This is the base of the frame that carries a stacker's mast in and out. Take x backwards from the base's front corners and y from its middle. Upright side plates stand at y = ±356 mm, and roller rails hang below at ±300 to ±330, with their top edges along x = 0 to 548. Along the base, the side plates are upright only from x = 0 to 123; behind that they are strips no higher than the base is thick. Beside the upright part, 40 mm blocks and a cross plate behind them stand on the base, are welded to the side plates and reach over the rails. The mast hangs between the side plates at x = 4, 712 mm above the base, and presses on the pair with 36 kN forward and about 36 kN down. A tilt cylinder pushes back with 36 kN on lugs at x = 428, 63 mm below the base. Two reach cylinders, up to 12.6 kN each, hang on M20 bolts at x = 103, y = ±255, which enter the base by 24 mm. Sensors on the mast's foot stand up past the base and swing back to x = 52, within y = ±290. A hose and a cable rise near x = 87, y = 150. The wire of the sensor that measures the reach comes from behind and is clipped to the base's rear edge at y = −150, 12 mm above the underside. It is a dry-hall machine, built 150 times a year.

Everything in the frame meets here, so I make it one flat S355 plate, flame-cut, and weld the rest to it. It is 712 mm wide, to fit between the side plates, and 488 mm long. The thickness of 25 mm gives the M20 bolts a thread longer than their diameter, with no nuts to reach.

The tilt cylinder pushes 75 mm below the plate's middle: 36 × 0.075 = 2.7 kN m, half of it twisting the plate toward each rail. At the weakest place, behind the opening for the hose, 372 mm of plate remain, so the shear stress is 3 × 1.36 kN m / (372 × 25²) = 18 MPa.

The side plates load it harder. Each brings down 18 × 0.737 + 18 × 0.058 = 14.3 kN m about the middle of its upright 123 mm, and 18 kN of weight. The blocks and the cross plate lead this straight down through the base, which spreads it over the 30 mm of the rail. At the front end it presses with 6 × 14,300,000 / (30 × 123²) + 18,000 / (30 × 123) = 194 MPa, over half the yield of S355. At x = 123 it pulls the base across its thickness with 184 MPa, so I order plate that is ultrasonically tested for laminations.

A notch takes the front edge back to x = 73 across the middle, 21 mm behind the mast's sensors at their furthest. A round cut of 60 mm, centred at x = 86, y = 150, opens into the notch and passes the hose and the cable.

A plain rear edge would have nothing to hold the reach sensor's wire. So an M5 hole, tapped 10 mm deep, enters that edge at y = −150, 12 mm above the underside, and takes the screw of the wire's clip. It leaves 9.5 mm of plate below the thread.

The model, in CadQuery:

```python
"""Reach floor, in the truck's coordinates: the base's front corners lie at x = 212, and its underside at z = 198."""

import cadquery as cq

CHEEK_Y, RAIL_Y, FRAME_Z = (356, 386), (300, 330), (198, 223)

REACH_EYES_X = (315, 1475)
REACH_CYLINDER_Y = 255
FRAME_X = (212, 700)
REACH_WIRE_AT = (-150, FRAME_Z[0] + 12)

corners = [
    (FRAME_X[1], CHEEK_Y[0]),
    (FRAME_X[0], CHEEK_Y[0]),
    (FRAME_X[0], RAIL_Y[0] - 1),
    (285, 290),
]

floor = (
    cq.Workplane("XY", origin=(0, 0, FRAME_Z[0]))
    .polyline(corners + [(x, -y) for x, y in reversed(corners)])
    .close()
    .extrude(FRAME_Z[1] - FRAME_Z[0])
    .edges("|Z")
    .filter(lambda e: abs(e.Center().x - 285) < 1)
    .fillet(10)
)

floor = (
    floor.faces(">Z")
    .workplane(origin=(0, 0, 0))
    .pushPoints([(298, 150)])
    .hole(60)
    .faces(">Z")
    .workplane(origin=(0, 0, 0))
    .pushPoints([(REACH_EYES_X[0], -REACH_CYLINDER_Y), (REACH_EYES_X[0], REACH_CYLINDER_Y)])
    .hole(20)
)

# M5, for the clip of the reach sensor's wire, and the thread's core hole
result = (
    floor.copyWorkplane(cq.Workplane("YZ", origin=(FRAME_X[1], 0, 0)))
    .pushPoints([REACH_WIRE_AT])
    .cboreHole(4.2, 5, 10, depth=13)
)
```
